- Sealed rear half of a drone's tilting camera head: seats two motors and sheds the camera's 3 W.
- Datum: where tilt axis (x) and lens axis (z, forward) cross.
- Yoke: inner faces at x = ±37.5; the body turns between them.
- Tilt motor: 28 mm across, 17.5 long, hub face at x = 37.5, four M2.5 on an 18 mm circle in its base.
- Roll motor: same size, base at z = -31, facing forward.
- Rear: a balance weight, 33 mm across, is glued on flat behind the roll motor.
- Camera and cradle: 30 mm across, z = -15 to 38.5, turning 85° each way. A screw head on the camera at z = 29 must meet a stop just beyond.
- Left bearing plug: 25 mm, x = -35 to -21.
- Leads: two come in through the tilt motor's hollow shaft; with one from each motor they run forward beside the camera.
- Front cover: seam at z = 17, thread M69 x 0.75, O-ring of 1.5 mm cord.
- Vent: a 14 mm membrane, glued from inside over a 6 mm hole in a pocket's floor at z = -14; it passes air and keeps water out.
- IP65, -20 to +55 °C, light.
- 250 a year.

Heat suggests one solid metal piece. The camera turns in a 30.8 mm bore, with 0.4 mm of air round it. Over roughly 34 cm² of facing surface that gap passes 3 W with about 13 K of difference, and 6061 then spreads the heat to the outside.

Behind the tilt axis the shape is a ball of 36.5 mm radius, which clears the yoke by 1 mm at any tilt. The rear is cut flat at z = -33, leaving a 2 mm wall under the roll motor.

The tilt motor stands in a 30 mm well with its floor at x = 20, on an O-ring groove. Its screws are reached through holes from the bearing side, which the plug then covers. Half of the bore's front edge is cut back from z = 32 to 26, and the ends of that step stop the roll.

Thread, spigot and bore are turned in one chucking so they run true, then the ball. A mill cuts the side seats and two deep pockets for lightness.

CAD program (CadQuery, mm):

```python
"""Camera body. The ball behind the nose, with z along the lens. It is the camera's heat sink, and seats both motors."""

import cadquery as cq
from math import cos, radians, sin, sqrt

CLEAR = {2.5: 2.9, 3: 3.4, 4: 4.5}  # clearance drills
LEAD_IN = 0.5
CORD, CORD_GAP, CORD_GROOVE = 1.5, 1.25, 2  # O-rings: the cord, what it is squeezed to, and the groove's width
VENT_HOLE = 6
AIM_MOTOR = dict(d=28, h=17.5, hub_d=15, hub_h=4.5, base_pcd=18, hub_pcd=11, hub_screws=2)  # tilt and roll
PILOT_PLAY = 0.05
PILOT_L = 1.5
YOKE_R = 43
YOKE_T = 5.5
YOKE_IN = YOKE_R - YOKE_T
TILT_BEARING, TILT_BEARING_AT = (5, 11, 5), 30  # 685
CAMERA_R = 36.5
NOSE_R = 31
NOSE_L = 62
BARREL_ARC = (NOSE_L ** 2 + (CAMERA_R - NOSE_R) ** 2) / (2 * (CAMERA_R - NOSE_R))
SEAM_AT = 17
SPIGOT_END = 26
NOSE_THREAD = 69
NOSE_SEAT = 69.6
SPIGOT_D = 69.5
SPIGOT_LAND = 1
RELIEF_D = 67.8
RELIEF_W = 1.6
NOSE_SEAL_AT, RELIEF_AT = SEAM_AT + SPIGOT_LAND + CORD_GROOVE / 2, SEAM_AT + 2 * SPIGOT_LAND + CORD_GROOVE
WELL_D, WELL_FLOOR, WELL_WALL, WELL_HOLE, TILT_SEAL, ROLL_SEAT = 30, YOKE_IN - AIM_MOTOR["h"], 2, 11, 23, 31
HEAD_SPOT_D = 5.2  # for M2.5 heads
MODULE_D = 30
JACKET_BORE, JACKET_D, JACKET_END = MODULE_D + 0.8, 34, 32  # 0.4 of air takes the module's 3 W into the metal body: 11 to 15 K over the air in flight
TROUGH_D, KIDNEY_W, KIDNEY_ARC, KIDNEY_FLOOR = 64, 14.5, 60, -14  # lightening
TROUGH_MID = (TROUGH_D + JACKET_D) / 4
LEAD_WAY_D, LEAD_WAY_FLOOR = 12, -28  # a flute beside the module, in which the leads are taped
LEAD_WAY_X = WELL_FLOOR - WELL_WALL - LEAD_WAY_D / 2
ROLL_STOP_X = 1.3
CARRIER_SEAT = 25
CARRIER_L = 14
CARRIER_FACE = TILT_BEARING_AT + TILT_BEARING[2]
CARRIER_SCREW_AT = 10
CARRIER_LEAD_IN = 33.9
WEIGHT_SEAT = ROLL_SEAT + 2


def polar(r, angle):
    return r * cos(radians(angle)), r * sin(radians(angle))


def ring(pcd, count, start=0):
    return [polar(pcd / 2, start + 360 * k / count) for k in range(count)]


def bore(plane, origin, d, depth, spots=((0, 0),)):
    """Drills for cutting, which run along the plane's normal, or against it if the depth is negative."""
    return cq.Workplane(plane, origin=origin).pushPoints(list(spots)).circle(d / 2).extrude(depth)


AIM_SPOTS = ring(AIM_MOTOR["base_pcd"], 4, 45)


def barrel(z):
    """The camera's radius that far ahead of the tilt axis."""
    return CAMERA_R - BARREL_ARC + sqrt(BARREL_ARC ** 2 - z ** 2)


def kidney():
    inner, outer = TROUGH_MID - KIDNEY_W / 2, TROUGH_MID + KIDNEY_W / 2
    start, end = 90 - KIDNEY_ARC / 2, 90 + KIDNEY_ARC / 2
    return (
        cq.Workplane("XY", origin=(0, 0, KIDNEY_FLOOR))
        .moveTo(*polar(outer, start))
        .threePointArc(polar(outer, 90), polar(outer, end))
        .tangentArcPoint(polar(inner, end), relative=False)
        .threePointArc(polar(inner, 90), polar(inner, start))
        .tangentArcPoint(polar(outer, start), relative=False)
        .close()
        .extrude(SEAM_AT - KIDNEY_FLOOR)
    )


AIM_PILOT = AIM_MOTOR["d"] + PILOT_PLAY
BACK_R, HEAD_VENT = sqrt(CAMERA_R ** 2 - WEIGHT_SEAT ** 2), (0, -TROUGH_MID)

spigot, groove, relief, thread_r = SPIGOT_D / 2, NOSE_SEAT / 2 - CORD_GAP, RELIEF_D / 2, NOSE_THREAD / 2
low, high, jacket, pilot, step = NOSE_SEAL_AT - CORD_GROOVE / 2, NOSE_SEAL_AT + CORD_GROOVE / 2, JACKET_BORE / 2, AIM_PILOT / 2, PILOT_L - ROLL_SEAT

body = (
    cq.Workplane("XZ")
    .moveTo(BACK_R, -WEIGHT_SEAT)
    .threePointArc(polar(CAMERA_R, -30), (CAMERA_R, 0))
    .threePointArc((barrel(SEAM_AT / 2), SEAM_AT / 2), (barrel(SEAM_AT), SEAM_AT))
    .lineTo(spigot, SEAM_AT)
    .lineTo(spigot, low)
    .lineTo(groove, low)
    .lineTo(groove, high)
    .lineTo(spigot, high)
    .lineTo(spigot, RELIEF_AT)
    .lineTo(relief, RELIEF_AT)
    .lineTo(relief, RELIEF_AT + RELIEF_W)
    .lineTo(thread_r, RELIEF_AT + RELIEF_W)
    .lineTo(thread_r, SPIGOT_END - LEAD_IN)
    .lineTo(thread_r - LEAD_IN, SPIGOT_END)
    .lineTo(TROUGH_D / 2, SPIGOT_END)
    .lineTo(TROUGH_D / 2, SEAM_AT)
    .lineTo(JACKET_D / 2, SEAM_AT)
    .lineTo(JACKET_D / 2, JACKET_END)
    .lineTo(jacket + LEAD_IN, JACKET_END)
    .lineTo(jacket, JACKET_END - LEAD_IN)
    .lineTo(jacket, step)
    .lineTo(pilot + LEAD_IN, step)
    .lineTo(pilot, step - LEAD_IN)
    .lineTo(pilot, -ROLL_SEAT)
    .lineTo(0, -ROLL_SEAT)
    .lineTo(0, -WEIGHT_SEAT)
    .close()
    .revolve(360, (0, 0, 0), (0, 1, 0))
)
body = body.cut(kidney()).cut(kidney().mirror("XZ"))
body = body.cut(bore("XY", (*HEAD_VENT, KIDNEY_FLOOR), VENT_HOLE, -CAMERA_R))
body = body.cut(bore("XY", (LEAD_WAY_X, 0, JACKET_END), LEAD_WAY_D, LEAD_WAY_FLOOR - JACKET_END))
body = body.cut(
    cq.Workplane("XY", origin=(LEAD_WAY_X, 0, SEAM_AT))
    .box(LEAD_WAY_D, LEAD_WAY_D, JACKET_END, centered=(False, True, False))
)
body = body.cut(  # the step whose ends stop the roll
    cq.Workplane("XY", origin=(ROLL_STOP_X - JACKET_D, 0, SPIGOT_END))
    .box(JACKET_D, 2 * JACKET_D, JACKET_END, centered=(False, True, False))
)
body = body.cut(bore("XY", (0, 0, -ROLL_SEAT), CLEAR[2.5], ROLL_SEAT - WEIGHT_SEAT, AIM_SPOTS))

well = (CAMERA_R, 0, 0)  # for the tilt motor, which stands on an O-ring
body = body.cut(bore("YZ", well, WELL_D, WELL_FLOOR + PILOT_L - CAMERA_R))
body = body.cut(bore("YZ", well, AIM_PILOT, WELL_FLOOR - CAMERA_R))
body = body.cut(bore("YZ", well, WELL_HOLE, -CAMERA_R))
body = body.cut(
    cq.Workplane("YZ", origin=(WELL_FLOOR, 0, 0))
    .circle((TILT_SEAL + CORD + CORD_GROOVE) / 2)
    .circle((TILT_SEAL + CORD - CORD_GROOVE) / 2)
    .extrude(-CORD_GAP)
)
body = body.cut(bore("YZ", (WELL_FLOOR, 0, 0), CLEAR[2.5], -WELL_WALL, AIM_SPOTS))

body = body.cut(bore("YZ", (-CAMERA_R, 0, 0), CARRIER_SEAT, CAMERA_R - CARRIER_FACE + CARRIER_L))  # for the bearing carrier, which hides the ways to the tilt motor's screws
body = body.cut(
    cq.Workplane(obj=cq.Solid.makeCone(
        CARRIER_SEAT / 2, CARRIER_SEAT / 2 + 3, 3, cq.Vector(-CARRIER_LEAD_IN, 0, 0), cq.Vector(-1, 0, 0)
    ))
)
body = body.cut(bore("YZ", (-CARRIER_FACE, 0, 0), HEAD_SPOT_D, CARRIER_FACE + WELL_FLOOR - WELL_WALL, AIM_SPOTS))
body = body.cut(bore("XY", (CARRIER_SCREW_AT - CARRIER_FACE, 0, SEAM_AT), CLEAR[2.5], -SEAM_AT))

result = body
```
